Above each hinged side flap of a wine press, a fixed rail closes the top of the guard and ties its two end plates together. y counts from the drum's axis, z from the floor, in mm.

- End plates of stainless 304 face each other 1,548.5 apart. Both reach up to z 1,657 and cover y 1,165 to 1,225 there.
- The flap turns about y 1,188, z 1,612. Shut, its outer face is at y 1,207 and its upper edge at z 1,636. As it opens outward by 75°, that edge swings inward on a radius of 31.
- The drum's hatch sweeps a radius of 1,148 round z 1,612.
- An emergency cord runs above, at z 1,720.
- Hose water from the top should run down the flap's outside.
- Four to a press, 80 a year.

A folded angle does both jobs: its flat top closes the gap over the flap, and the bend makes it stiff enough to tie the end plates. It is 2 mm stainless 304, laser cut, bent once and welded at both ends.

The top is 45 mm wide, from y 1,165 to 1,210. It falls 3 mm toward the lip, from z 1,657, level with the end plates, to 1,654. Off a level top, part of the hose water would leave by the inner edge and fall behind the flap. The inner edge stays 18 mm clear of the hatch. The flap's upper edge rises to 1,612 + 31 = 1,643 mm as it swings, and the rail's underside, at 1,653 mm there, leaves it 10 mm.

The lip hangs down 15 mm and ends 3 mm above the shut flap. Its inner face lies 1 mm outside the flap's face, so water dripping off the lip lands on the outside of the flap. The flap's edge moves inward as it opens, so it never meets the lip.

CAD program (build123d, mm):

```python
"""Guard top rail."""

from math import acos, sin, tan
from build123d import *

LEFT_X = -2280
RIGHT_X = 2345
GUARD_Y = 1225
GUARD_TOP = 1657
GUARD_MIDDLE_HALF = 760
CHEEK_T = 4
FLAP_HEAD = [(1207, 1636), (1207, 1593), (GUARD_Y, 1563)]
SPAN = RIGHT_X - LEFT_X
BAY_L = SPAN / 2 - CHEEK_T - GUARD_MIDDLE_HALF
Z = Vector(0, 0, 1)


def rounded_edges(points, closed):
    """Lines through (u, v) or (u, v, corner radius)."""
    corners, runs = [Vector(p[0], p[1]) for p in points], []
    for k, (point, here) in enumerate(zip(points, corners)):
        if len(point) < 3:
            runs.append([here])
            continue
        back, on = (corners[k - 1] - here).normalized(), (corners[(k + 1) % len(points)] - here).normalized()
        half, r = acos(back.dot(on)) / 2, point[2]
        runs.append([here + back * (r / tan(half)), here + (back + on).normalized() * (r / sin(half) - r), here + on * (r / tan(half))])
    edges = []
    for run, following in zip(runs, runs[1:] + runs[:closed]):
        if len(run) == 3:
            edges.append(Edge.make_three_point_arc(*run))
        if (following[0] - run[-1]).length > 1e-6:
            edges.append(Edge.make_line(run[-1], following[0]))
    return edges


def outline(points, plane=Plane.XY):
    """A sketch from corner points, each with a radius if it has one."""
    if sum(a[0] * b[1] - a[1] * b[0] for a, b in zip(points, points[1:] + points[:1])) < 0:
        points = points[::-1]
    return plane * Face(Wire(rounded_edges(points, True)))


def beside(points, distance):
    """The line through points, moved to its left."""
    corners = [Vector(p[0], p[1]) for p in points]
    normals = [Z.cross(b - a).normalized() for a, b in zip(corners, corners[1:])]
    moved = [c + (m + n) * (distance / (1 + m.dot(n))) for c, m, n in zip(corners, normals[:1] + normals, normals + normals[-1:])]
    return [(p.X, p.Y) for p in moved]


def bend_radius(t):
    """Inside radius on the brake."""
    return t if t < 3 else {3: 5, 4: 6.5, 5: 8, 6: 12}[t]


def bent_section(points, t, plane=Plane.XY, radius=None, crease=None):
    """Section of a folded sheet: one face runs through points, the metal lies to its left (t < 0: right). crease: radius of folds under 10 degrees."""
    near, far = list(points), beside(points, t)
    for k in range(1, len(points) - 1):
        a, b, c = (Vector(*p) for p in points[k - 1:k + 2])
        outer = (b - a).cross(c - b).Z * t > 0
        r = crease if crease and (b - a).get_angle(c - b) < 10 else radius or bend_radius(abs(t))
        near[k], far[k] = (*near[k], r + abs(t) * outer), (*far[k], r + abs(t) * (not outer))
    return outline(near + far[::-1], plane)


GUARD_INNER_Y = GUARD_Y - 60
TOP_FALL = 3  # leads hose water to the lip

y, z = FLAP_HEAD[0]
with BuildPart() as part:
    extrude(bent_section([(GUARD_INNER_Y, GUARD_TOP), (y + 3, GUARD_TOP - TOP_FALL), (y + 3, z + 3)], -2, Plane.YZ), BAY_L / 2, both=True)

result = part.part
```
